On a roof, an installer closes this part with hand pliers to press a rubber cable sleeve onto a 6.9 mm jacket, for good. The sleeve's tail has a 7 mm bore and a 12 mm seat, 4.8 mm long, between a shoulder and a soft bead 12.6 mm across. The part goes on over that bead at the factory and must stay in the seat, unclosed, until it is used. Closed, it should squeeze the rubber's 2.5 mm wall by 15 to 20%, and nothing may stand out beyond 14 mm in diameter. It lives outdoors, at -40 to +85 °C. Yearly need: 300,000.

The ring must shrink once, hold its new size and not rust, so annealed 304 stainless suits it. It is parted from tube and tumbled, because a burr would cut the rubber as the ring slides on.

It is 12 mm inside and 4.8 mm wide, to fill the seat. A 0.5 mm wall makes it 13 mm outside. Crimped to 12 mm outside, it is about 11 mm inside, so the rubber's wall goes from 2.5 to (11 − 6.9) / 2 = 2.05 mm, a squeeze of 18%. The metal's girth shrinks by about 8%, which the annealed temper allows.

The wall has strength to spare. With rubber of about 5 MPa modulus, the squeeze pushes back with roughly 0.9 MPa. That puts 0.9 × 5.5 / 0.5 = 10 MPa in the ring, against a yield of about 200.

The model, in OpenSCAD:

```openscad
// Crimp ring.

$fn = 96;

ring_d = 13;
ring_wall = 0.5;
ring_w = 4.8;
seat_d = ring_d - 2 * ring_wall;

eps = 0.01;

difference() {
    cylinder(d = ring_d, h = ring_w);
    translate([0, 0, -eps])
        cylinder(d = seat_d, h = ring_w + 2 * eps);
}
```
